Each telescoping side beam of a rack ends in one of these, which joins it to a post, either way up, and carries 29 Nm of racking; 32,000 are needed a year. From the inside corner between the post's face and side, at the beam's mid-height, two M8 bolts enter through the face 13 in, 18 above and below, tightened from outside only, an M6 earth stud, whose nut must bond the part to the post, enters through the side 29 back, and a 9 mm collar stands 1.5 proud of the seat below, 13 in and 55.2 back. A lipped channel 59 high and 20 deep slides inside, locks at 25.4 mm steps through M8 threads in pairs 34 apart, and carries a scale that must stay readable; the room is 294 long, 65 high and 26 deep, or 44 deep in the first 4 mm.

Bolts that are tightened from one side need threads in the part, so it has an end wall folded from the web, with two 11 mm countersunk holes for M8 rivet nuts. At 36 mm spacing, 29 Nm puts 0.8 kN on each bolt. The wall is 30 mm wide, which leaves 11.5 mm of steel beyond the holes. TIG welds join it to both flanges.

The body is a 2 mm DC01 lipped channel, 64 × 25 mm, with 1 mm of play around the slide before powder coating. The lips are notched to let the end wall pass.

Nine columns of paired 9 mm holes give the steps, and a 12 × 17 mm window between each pair shows the scale. An 11 mm hole in both flanges clears the collar whichever way up the part is fitted.

A 7 mm hole in the web takes the earth stud. Around it, a 14 mm pad on the inside of the web is masked from the powder, so that the nut clamps bare steel.

The volume justifies a progressive die for holes, lips and end wall. The flanges follow on a brake, since a lipped channel would lock onto a die's form steel.

The part in FreeCAD (millimetres):

```python
"""Corner section. Origin: the middle of the corner between web and end wall; it runs to +y."""

import math

import FreeCAD as App
import Part
from FreeCAD import Vector

T, BASE_T = 2, 3                            # cold-rolled steel, thicker in the base brackets
R = 1.5
BEND = R + T
PAST = T / 2                                # cut-outs reach this far past a bend
GAP = 0.5                                   # between folded edges and faces that must not bind
CORNER = 3                                  # radius on the brackets' free corners and in the root of their notches; chamfer on the sleeve's end wall
M6_HOLE, M8_HOLE = 7, 9
STEP = 25.4
INDEX = 8
DEPTH = (22 + 2 * INDEX) * STEP             # between the mounting flanges: 22 to 40 inches
SETBACK = 16                                # mounting flange behind the post's face
FACE_Y = DEPTH / 2 + SETBACK
NUT_IN, BOLT_ROWS = 13, 36                  # corner bolts: from the beam's outside, and apart
STUD_Y = 31
SLEEVE_W, SLEEVE_H, SLEEVE_LIP = 25, 64, 12
SLEEVE_L = FACE_Y - T - INDEX * STEP
WINDOWS, WINDOW_W, WINDOW_H = 9, 12, 17
WINDOW_Y = [SLEEVE_L - (i + 0.5) * STEP for i in range(WINDOWS)]
LOCK_ROWS = 34
WALL_W, WALL_H = 30, SLEEVE_H - 2 * (T + GAP)                       # folded end wall; its free edge is 1.5 d from the nuts
LIP_X, LIP_Y = SLEEVE_W - BEND - PAST, T + GAP                      # the lips are cut back to let it pass
NECK = SLEEVE_H - 2 * (BEND + PAST)
FLANGE_HOLE = 11                            # in the lower beams it clears a collar of the base bracket
COATS = 0.3                                 # powder between that bracket's wall, the post and the end wall
HAT_W = 45
PLATE_HOLES = (44.5, 76)
FLANGE_HOLE_Y = HAT_W / 2 - BASE_T - T - COATS + PLATE_HOLES[1] / 2
NUT_D = 11
NUT_HEAD = 12


def block(x, y, z):
    """A box between two values on each axis."""
    size = [abs(b - a) for a, b in (x, y, z)]
    return Part.makeBox(*size, Vector(min(x), min(y), min(z)))


def edges_along_y(shape):
    """The straight edges of a box that run along y."""
    return [e for e in shape.Edges if abs(e.tangentAt(e.FirstParameter).y) > 0.99]


# A lipped channel, with the outside of its web on x = 0
inside = block((-T, T - SLEEVE_W), (0, SLEEVE_L), (T - SLEEVE_H / 2, SLEEVE_H / 2 - T))
inside = inside.makeFillet(R, edges_along_y(inside))
mouth = block(
    (-SLEEVE_W, -SLEEVE_W + T + PAST),
    (0, SLEEVE_L),
    (SLEEVE_LIP - SLEEVE_H / 2, SLEEVE_H / 2 - SLEEVE_LIP),
)
sleeve = block((0, -SLEEVE_W), (0, SLEEVE_L), (-SLEEVE_H / 2, SLEEVE_H / 2))
sleeve = sleeve.makeFillet(BEND, edges_along_y(sleeve))
sleeve = sleeve.cut(inside).cut(mouth)
sleeve = sleeve.cut(block((0, -BEND - PAST), (0, BEND + PAST), (-SLEEVE_H, SLEEVE_H)))
sleeve = sleeve.cut(block((-LIP_X, -SLEEVE_W), (0, LIP_Y), (-SLEEVE_H, SLEEVE_H)))

# The end wall is TIG welded to both flanges from outside, 16 long, and ground flush; the beads are not drawn
z = -NECK / 2
c = math.sqrt(0.5)
outer_arc = Part.Arc(
    Vector(0, BEND, z),
    Vector(-BEND + BEND * c, BEND - BEND * c, z),
    Vector(-BEND, 0, z),
)
inner_arc = Part.Arc(
    Vector(-BEND, T, z),
    Vector(-BEND + R * c, BEND - R * c, z),
    Vector(-T, BEND, z),
)
profile = Part.Wire([
    Part.makeLine(Vector(0, BEND + PAST, z), Vector(0, BEND, z)),
    outer_arc.toShape(),
    Part.makeLine(Vector(-BEND, 0, z), Vector(-BEND - PAST, 0, z)),
    Part.makeLine(Vector(-BEND - PAST, 0, z), Vector(-BEND - PAST, T, z)),
    Part.makeLine(Vector(-BEND - PAST, T, z), Vector(-BEND, T, z)),
    inner_arc.toShape(),
    Part.makeLine(Vector(-T, BEND, z), Vector(-T, BEND + PAST, z)),
    Part.makeLine(Vector(-T, BEND + PAST, z), Vector(0, BEND + PAST, z)),
])
fold = Part.Face(profile).extrude(Vector(0, 0, NECK))
wall = block((-BEND - PAST, -WALL_W), (0, T), (-WALL_H / 2, WALL_H / 2))
wall = wall.makeChamfer(
    CORNER, [e for e in edges_along_y(wall) if e.CenterOfMass.x < -WALL_W + 0.01]
)
sleeve = sleeve.fuse(fold).fuse(wall).removeSplitter()

windows = [
    block((-T, 0), (y - WINDOW_W / 2, y + WINDOW_W / 2), (-WINDOW_H / 2, WINDOW_H / 2))
    for y in WINDOW_Y
]
locks = [
    Part.makeCylinder(M8_HOLE / 2, T, Vector(-T, y, z), Vector(1, 0, 0))
    for y in WINDOW_Y
    for z in (-LOCK_ROWS / 2, LOCK_ROWS / 2)
]
stud = Part.makeCylinder(M6_HOLE / 2, T, Vector(-T, STUD_Y - T, 0), Vector(1, 0, 0))
flange_holes = Part.makeCylinder(
    FLANGE_HOLE / 2, 2 * SLEEVE_H, Vector(-NUT_IN, FLANGE_HOLE_Y, -SLEEVE_H)
)
for tool in windows + locks + [stud, flange_holes]:
    sleeve = sleeve.cut(tool)

for z in (-BOLT_ROWS / 2, BOLT_ROWS / 2):
    centre = Vector(-NUT_IN, 0, z)
    hole = Part.makeCylinder(NUT_D / 2, T, centre, Vector(0, 1, 0))
    countersink = Part.makeCone(
        NUT_HEAD / 2, NUT_D / 2, (NUT_HEAD - NUT_D) / 2, centre, Vector(0, 1, 0)
    )
    sleeve = sleeve.cut(hole).cut(countersink)

result = sleeve.removeSplitter()
Part.show(result)
```
